The front door of our mass spectrometer is a warm metal spray chamber. It needs a cover that stays cool enough to hold, since chemists swing the door by it with a few newtons. Positions are from the door's seating plane, forward, and from the ion axis:

- **Chamber:** 110 mm across, front at 63 mm; its flange's corners reach 83 mm from the axis.
- **Supports:** two M4 posts ending at 71 mm, 46 mm left and right; two M3 sleeves ending 86 mm from the axis, 42 degrees right of the top, at 4.5 and 13.5 mm.
- **Windows, 30 mm rings:** one in front, one on the left, 35 degrees above horizontal, at 34 mm.
- **Nebulizer:** on top at 9 mm, with a flange of 32 mm crosswise by 17 mm; it lifts out with the cover on.
- **Hinge pin:** 62.5 mm left, in the seating plane; the door opens 92 degrees past a fixed mount 112 mm wide.
- **Latch:** on the right, worked by a finger.
- **Cabinet's hood:** 90 mm outer radius, ending at -16.5 mm; the cover continues its curve.

500 a year.

A thin, curved shell with sunk bosses would take long to mill 500 times a year, so it is moulded in flame-rated PC-ABS, with 3 mm walls and 2 degrees of draft.

- **Shape:** 90 mm in radius at the rear, like the hood, and closed by a low crown. The wall clears the flange's corners by over 3 mm, so the chamber itself touches it nowhere.
- **Cut-away:** the lower rear is cut off along a slant. Left whole, its left edge would swing into the mount as the door opens. On the right the cut frees the latch for a finger.
- **Hatch:** 35 mm wide, so the 32 mm nebulizer flange lifts out. It is open at the rear edge and widens towards it, so the mould draws without a slide.
- **Windows:** 37 mm openings leave 3.5 mm round the rings. The side one needs a slide.
- **Fixing:** two wells sink the screws into the posts. Two 3.4 mm holes for the sleeves are drilled afterwards.

The model, in CadQuery:

```python
"""Shroud. The origin is on the ion axis, 15 mm behind the door's seating plane; x looks right, y up and z forward."""

import math
import cadquery as cq

WALL = 3
DOOR_X = 362
RIM_D = 110
CHAMBER_L = 63
WINDOW_X = 396
WINDOW_RISE = 35
SHROUD_X, SHROUD_R, SHROUD_L, SHROUD_CROWN, SHROUD_NOSE, SHROUD_DRAFT, PEEP_D = 347, 90, 85, 10, 16, 2, 37
SHROUD_EDGE = [(0, 72), (6, 72), (6, 66), (58, -67), (50, -67), (50, -95), (-5, -95), (-5, 72)]  # the cut-away: z, y
SEAM_TURN, HATCH_W = 28, 35
WELLS, POST_L = [(-46, 0), (46, 0)], 8  # posts keep the shroud off the warm chamber
STAY_TURN = -42
STAY_SCREWS = [(x, 0) for x in (19.5, 28.5)]
NEBULIZER_X = 371


def turn(body, angle):
    """The body turned about the shroud's axis."""
    return body.rotate((0, 0, 0), (0, 0, 1), angle)


def shroud_body(inset=0):
    r, length, nose = SHROUD_R - inset, SHROUD_L - inset, SHROUD_NOSE - inset
    draft = math.radians(SHROUD_DRAFT)
    top = length + SHROUD_CROWN
    shoulder_r = r - length * math.tan(draft)
    crown_r = (shoulder_r**2 + SHROUD_CROWN**2) / (2 * SHROUD_CROWN)
    crown_z = top - crown_r  # the centre of the crown's sphere

    # the nose's centre lies a nose radius inside both the drafted wall and the crown
    x0, z0 = r - nose * math.cos(draft), -nose * math.sin(draft)
    b = -x0 * math.sin(draft) + (z0 - crown_z) * math.cos(draft)
    c = x0**2 + (z0 - crown_z) ** 2 - (crown_r - nose) ** 2
    along = -b + math.sqrt(b**2 - c)
    nose_x, nose_z = x0 - along * math.sin(draft), z0 + along * math.cos(draft)
    nose_end = math.atan2(nose_z - crown_z, nose_x)

    def on_nose(angle):
        return (nose_x + nose * math.cos(angle), nose_z + nose * math.sin(angle))

    crown_middle = (nose_end + math.pi / 2) / 2
    return (
        cq.Workplane("XZ")
        .moveTo(0, 0)
        .lineTo(r, 0)
        .lineTo(*on_nose(draft))
        .threePointArc(on_nose((draft + nose_end) / 2), on_nose(nose_end))
        .threePointArc(
            (crown_r * math.cos(crown_middle), crown_z + crown_r * math.sin(crown_middle)), (0, top)
        )
        .close()
        .revolve(360, (0, 0, 0), (0, 1, 0))
    )


def shroud_well(inset=0):
    """A screw's boss, which ends within the crown's wall, or with inset the well in it."""
    low, high = DOOR_X + CHAMBER_L + POST_L - SHROUD_X + inset, SHROUD_L + 5.5 + 2 * inset
    return (
        cq.Workplane("YZ")
        .polyline([(0, low), (7 - inset, low), (7.5 - inset, high), (0, high)])
        .close()
        .revolve(360, (0, 0, 0), (0, 1, 0))
    )


def shroud_seams():
    groove = (
        cq.Workplane("XY", origin=(0, 0, -0.5))
        .box(0.6, 0.6, SHROUD_L + 0.5, centered=(True, True, False))
        .rotate((0, 0, 0), (0, 0, 1), 45)
        .rotate((0, 0, 0), (1, 0, 0), SHROUD_DRAFT)
        .translate((0, SHROUD_R, 0))
    )
    return [turn(groove, s * SEAM_TURN) for s in (-1, 1)]


def shroud_moulding():
    body = shroud_body().cut(shroud_body(WALL))
    for x, y in WELLS:
        body = body.union(shroud_well().translate((x, y, 0)))
        body = body.cut(shroud_well(WALL).translate((x, y, 0)))
    screw_z = DOOR_X + CHAMBER_L + POST_L + WALL - SHROUD_X
    body = body.cut(
        cq.Workplane("XY", origin=(0, 0, screw_z)).pushPoints(WELLS).circle(4.5 / 2).extrude(-6)
    )
    body = body.cut(cq.Workplane("ZY").polyline(SHROUD_EDGE).close().extrude(2 * SHROUD_R, both=True))
    for seam in shroud_seams():
        body = body.cut(seam)

    # the nebulizer's screws are reached, and its flange lifts out, here
    x, y = NEBULIZER_X + 10 - SHROUD_X, HATCH_W / 2
    hatch = (
        cq.Workplane("ZX")
        .polyline([(-1, -y - 1), (x, -y), (x, y), (-1, y + 1)])
        .close()
        .extrude(2 * SHROUD_R)
        .edges("|Y")
        .edges(">Z")
        .fillet(5)
    )
    body = body.cut(hatch)

    side_window = (
        cq.Workplane("ZX", origin=(0, RIM_D / 2, WINDOW_X - SHROUD_X)).circle(PEEP_D / 2).extrude(50)
    )
    end_window = (
        cq.Workplane("XY", origin=(0, 0, DOOR_X + CHAMBER_L - SHROUD_X)).circle(PEEP_D / 2).extrude(50)
    )
    return body.cut(turn(side_window, 90 - WINDOW_RISE)).cut(end_window)


stay_holes = (
    cq.Workplane("ZX", origin=(0, SHROUD_R + 1, 0))
    .pushPoints(STAY_SCREWS)
    .circle(3.4 / 2)
    .extrude(-6)
    .rotate((0, SHROUD_R, 0), (1, SHROUD_R, 0), SHROUD_DRAFT)
)

result = shroud_moulding().cut(turn(stay_holes, STAY_TURN))
```
